Two servos lie tail to tail to form the thigh of a walking robot, with parallel output axes 70 mm apart and outputs facing opposite ways, and this part joins them. Midway between the axes their tail lugs overlap with 16 mm between the facing surfaces; each glass-filled nylon lug is 3 mm thick and has two 4.4 mm holes, 10 mm apart across the thigh, which open to the lug's end through 2.4 mm slits. The cases are 20.5 mm wide and leave 9.4 mm between their tails. A stalled joint bends the thigh with up to 1.4 N·m at this point, and a flat lead of 1.2 mm wires running under both cases has to be tied here with a 2.5 mm cable tie. The workshop needs 250 a year.

An M3 screw in a 4.4 mm hole can shift by 0.7 mm, and the thigh would sag at every stall. So the screws only clamp, and pilots do the locating. At each end two round pilots, 4.3 mm across and 2.8 mm long, fill the lug's holes. The bending gives 1.4 / 0.010 = 140 N on each. One of them presses toward its slit, where the nylon sees 140 / ((4.3 − 2.4) × 2.5) = 29 MPa, as the 0.3 mm chamfer at the tip doesn't bear; it stands that. Being 0.2 mm shorter than the lug, they let the screw heads clamp it.

The body is 16 mm long to fit between the lugs, 17 mm wide to seat them, and 7 mm thick, which leaves 1.2 mm to each case. An eye, 5 mm wide, stands out below. Its 3.5 mm hole starts level with the cases' undersides, so the tie passes clear of them.

The pilots need an accurate position and strong threads, so I mill the post from 6061-T6. Each pilot is tapped M3, 9 mm deep, and the post is anodised black.

CAD program (CadQuery, mm):

```python
"""Thigh post, centred midway between the output axes; Z runs parallel to them, and +Y points down. Each end seats a whole tail lug, with two pilots tapped M3 in the lug's holes; the eye underneath takes the knee lead's tie."""

import cadquery as cq

LUG_Z = 8
LUG_T = 3
LUG_Y = 5
LUG_HOLE = 4.4
POST_T, POST_W, POST_LENGTH, POST_CORNER = 7, 17, 2 * LUG_Z, 1.5
PILOT_D, PILOT_LENGTH, PILOT_CHAMFER = LUG_HOLE - 0.1, LUG_T - 0.2, 0.3  # fills the hole in the servo's lug
POST_TAP_DEPTH = 9
EYE_W, EYE_Y, EYE_HOLE = 5, 12, 3.5  # the eye for the knee lead's tie stands out under both servos
EYE_END = EYE_Y + POST_T / 2

half = POST_LENGTH / 2 + PILOT_LENGTH
pilots = [(0, -LUG_Y), (0, LUG_Y)]

post = (
    cq.Workplane("XY")
    .pushPoints(pilots)
    .circle(PILOT_D / 2)
    .extrude(half, both=True)
    .edges("%CIRCLE")
    .chamfer(PILOT_CHAMFER)
)
bar = cq.Workplane("XY").box(POST_T, POST_W, POST_LENGTH).edges("|Z").fillet(POST_CORNER)
eye = (
    cq.Workplane("XY")
    .box(POST_T, EYE_END, EYE_W, centered=(True, False, True))
    .edges("|Z")
    .fillet(POST_CORNER)
)
post = post.union(bar).union(eye)

taps = (
    cq.Workplane("XY", origin=(0, 0, half))
    .pushPoints(pilots)
    .circle(3 / 2)
    .extrude(-POST_TAP_DEPTH)
)
post = (
    post.copyWorkplane(cq.Workplane("XY", origin=(0, 0, half)))
    .pushPoints(pilots)
    .hole(2.5)
    .cut(taps)
    .cut(taps.mirror("XY"))
    .copyWorkplane(cq.Workplane("XY", origin=(0, 0, half)))
    .pushPoints([(0, EYE_Y)])
    .hole(EYE_HOLE)
)

result = post
```
